- Crossbeam of a dispensing robot, 500 a year. From mid-length and mid-height: u left, v down, w forward; the belt's middle is at w 12.
- Two columns, 440 mm apart inside, with notches 96 high. The ends butt on walls 496 apart, held by M4 screws at v ±44, w 20, -10 and -65. The back rests at w -70.7.
- Two rails 12 wide, 450 long, at v ±27, base at w 12, M3 every 25.
- NEMA 23 motor from behind at u 219, flange at w -4, 56 long, 38.1 pilot, screws 47.14 square. Idler at u -201.
- Leads rise at u 236 and leave on top at u 174, both w -32. A hand must reach the motor's plug at u 188.
- Cable chain on top: M4 at u 149, w -11 and -35.
- Idler fork: M3 at u -221.5, v ±17. Belt anchor: M3 at u -236, v ±17. Home sensor: M3 at u 183 and 189.5, v 0; its plug passes to the rear at u 176.
- Column caps on top: M3 at u ±236, w 5 and -45. Earth lug below: M4 at u 229, w 5.5.
- The carriage weighs 88 N, up to 165 ahead of the rails.

Twist governs. I put an open channel for the drive in front of a closed box with 4 mm walls. The load hangs up to 220 mm ahead of the box's middle, and 88 N there makes 19 N m. The box encloses about 92 x 68 = 6,200 mm², so the shear is 19,000 / (2 x 6,200 x 4) = 0.4 MPa.

That shape is constant along 496 mm, so it is extruded in 6063-T6 and sawn. The mill then cuts the rail seats, a 1.5 mm lip beside each rail and the motor's pilot in one set-up, which keeps belt and rails parallel. The side walls thicken to 7 at the end screws, for their threads.

The motor sits inside the box. For its plug I open the back at the left end, 118 long and 59 high, with holes round it for a hatch. That interrupts the box near the column, and I accept it there. A 20 mm hole below and a 26 x 15 slot above pass the leads.

The model, in CadQuery:

```python
"""Beam."""

import cadquery as cq

PITCH = {3: 0.5, 4: 0.7}
BASE_W = 440
BEAM_EARTH = (229, 5.5)
COLUMN_W = 32
COLUMN_WALL = 4
COLUMN_Y = 443
COLUMN_X = (BASE_W + COLUMN_W) / 2
BRIDGE_W = BASE_W + 2 * COLUMN_W
NOTCH_R = 3.5
CAP_SCREW_Y = 25
PROFILE_W, PROFILE_WALL, LIP_V, PORT_V = 96, 4, 41, 44
BEAM_L = BRIDGE_W - 2 * COLUMN_WALL
BEAM_Y = 423
BEAM_BACK, BEAM_PORTS = -70.7, (20, -10, -65)
BEAM_WINDOW = (118, 59)
BEAM_HATCH_U = 170
BEAM_HATCH_SCREWS = (42, 35)
TRENCH_W, LEDGE, HIGH_SEAT, LIP_TOP = 27.2, 2, 12, 24
INNER_V = 17
RAIL_V = 27
RAIL_W = 12
RAIL_PITCH = 25
DATUM_V, DATUM_LIP, IDLER_BAY = RAIL_V - RAIL_W / 2, 1.5, 44  # each rail lies against a milled lip, which ends at the idler
MOTOR_HOLES = 47.14 / 2
MOTOR_PILOT = 38.1
TAP_WAY = 4.3
EAR_U = 20.5
ANCHOR_U = 35
SWITCH_SCREWS = (7, 13.5)
SWITCH_SLOT = (7, 14)
WINDOW_R = 5
CHAIN_Y = 446
CHAIN_FIXED_X = -128
CHAIN_SCREW = (21, 12)
BEAM_SLOT_AT, BEAM_SLOT, BEAM_HOLE_U, BEAM_HOLE = (-174, 455), (26, 15), COLUMN_X, 20
SIDES = (-1, 1)
FLOOR, RAIL, SWITCH, IDLER, MOTOR = -4, 450, 176, -201, 219


def corners(a, b, about=(0, 0)):
    """The four points at plus and minus a and b."""
    return [(about[0] + i * a, about[1] + j * b) for i in SIDES for j in SIDES]


def span(a0, a1, b0, b1):
    """A bar as long as the beam, between two pairs of edges in y and z."""
    return (
        cq.Workplane("XY")
        .box(BEAM_L, abs(a1 - a0), abs(b1 - b0))
        .translate((0, (a0 + a1) / 2, (b0 + b1) / 2))
    )


def drilled(plane, offset, points, d, depth):
    """Cutters for holes that start at the offset plane; a negative depth goes against its normal."""
    return cq.Workplane(plane).workplane(offset=offset).pushPoints(points).circle(d / 2).extrude(depth)


def tapped(plane, offset, points, size, depth):
    """Blind threads, drilled three pitches deeper."""
    way = 1 if depth > 0 else -1
    drill = drilled(plane, offset, points, size - PITCH[size], depth + way * 3 * PITCH[size])
    return drill.union(drilled(plane, offset, points, size, depth))


def rail_holes():
    """Along both rails; the first two and the last two carry the buffers."""
    count = RAIL // RAIL_PITCH
    return [((k - (count - 1) / 2) * RAIL_PITCH, s * RAIL_V) for k in range(count) for s in SIDES]


def channel():
    """A channel for the rails in front of a closed box."""
    half = PROFILE_W / 2
    body = (
        span(-half, half, BEAM_BACK, LIP_TOP)
        .edges("|X and <Z").fillet(4)
        .edges("|X and >Z").fillet(2)
        .cut(span(PROFILE_WALL - half, half - PROFILE_WALL, BEAM_BACK + PROFILE_WALL, LIP_TOP))
        .union(span(-half + 1, half - 1, FLOOR, LEDGE))
        .cut(span(-TRENCH_W / 2, TRENCH_W / 2, 0, LEDGE))
    )
    for s in SIDES:
        body = body.union(span(s * DATUM_V, s * (DATUM_V + RAIL_W), 0, HIGH_SEAT))
        body = body.union(span(s * (DATUM_V - DATUM_LIP), s * DATUM_V, 0, HIGH_SEAT + DATUM_LIP))
        for w in BEAM_PORTS:
            low = max(w - 4, BEAM_BACK + 2)
            high = w + 4 if abs(w - FLOOR) > 8 else FLOOR
            body = body.union(span(s * LIP_V, s * (half - 2), low, high))
        for w in (-8, 10):
            body = body.cut(span(s * (half - 0.5), s * half, w - 0.6, w + 0.6))  # trim lines
    return body


def drive_features(body):
    """Room and holes for rails, motor, idler fork, anchor and home switch."""
    thick, motor_holes = LEDGE - FLOOR, corners(MOTOR_HOLES, MOTOR_HOLES, (MOTOR, 0))
    bay = (
        cq.Workplane("XY")
        .box(-IDLER, IDLER_BAY, HIGH_SEAT + DATUM_LIP, centered=(True, True, False))
        .edges("|Z").fillet(NOTCH_R)
        .translate((1.5 * IDLER, 0, LEDGE))
    )
    fork_holes = [(IDLER - u, s * INNER_V) for u in (EAR_U, ANCHOR_U) for s in SIDES]
    slot = cq.Workplane("XY").center(SWITCH, 0).slot2D(SWITCH_SLOT[1], SWITCH_SLOT[0], 90).extrude(FLOOR)
    return (
        body.cut(bay)
        .cut(drilled("XY", LEDGE, [(MOTOR, 0)], MOTOR_PILOT + 0.1, -thick))
        .cut(drilled("XY", HIGH_SEAT, motor_holes, 4, FLOOR - HIGH_SEAT))
        .cut(tapped("XY", HIGH_SEAT, rail_holes(), 3, -6))
        .cut(drilled("XY", HIGH_SEAT, motor_holes, TAP_WAY, LEDGE - HIGH_SEAT))
        .cut(drilled("XY", LEDGE, fork_holes, 3, -thick))
        .cut(drilled("XY", 0, [(SWITCH + u, 0) for u in SWITCH_SCREWS], 3, FLOOR))
        .cut(slot)
    )


half = PROFILE_W / 2
beam = drive_features(channel())
for s in SIDES:
    ports = [(side * PORT_V, w) for w in BEAM_PORTS for side in SIDES]
    beam = beam.cut(tapped("YZ", s * BEAM_L / 2, ports, 4, -s * 10))

cap_screws = corners(COLUMN_X, CAP_SCREW_Y, (0, BEAM_Y - COLUMN_Y))
beam = beam.cut(drilled("XZ", half, cap_screws, 3, -PROFILE_WALL))
chain_screws = [(CHAIN_SCREW[0] - CHAIN_FIXED_X, BEAM_Y - CHAIN_Y + s * CHAIN_SCREW[1]) for s in SIDES]
beam = beam.cut(drilled("XZ", half, chain_screws, 4, LIP_V - half))
beam = beam.cut(drilled("XZ", -half, [(BEAM_HOLE_U, BEAM_Y - BEAM_SLOT_AT[1])], BEAM_HOLE, PROFILE_WALL))  # the harness comes up the column
beam = beam.cut(drilled("XZ", -half, [BEAM_EARTH], 4, PROFILE_WALL))

beam_slot = (
    cq.Workplane("XZ")
    .workplane(offset=half)
    .center(-BEAM_SLOT_AT[0], BEAM_Y - BEAM_SLOT_AT[1])
    .slot2D(*BEAM_SLOT)
    .extrude(-PROFILE_WALL)
)
window = (
    cq.Workplane("XY")
    .box(2 * BEAM_WINDOW[0], BEAM_WINDOW[1], PROFILE_WALL, centered=(True, True, False))
    .edges("|Z").fillet(WINDOW_R)
    .translate((BEAM_L / 2, 0, BEAM_BACK))
)
beam = beam.cut(beam_slot).cut(window)
beam = beam.cut(drilled("XY", BEAM_BACK, corners(*BEAM_HATCH_SCREWS, (BEAM_HATCH_U, 0)), 3, PROFILE_WALL))

result = beam
```
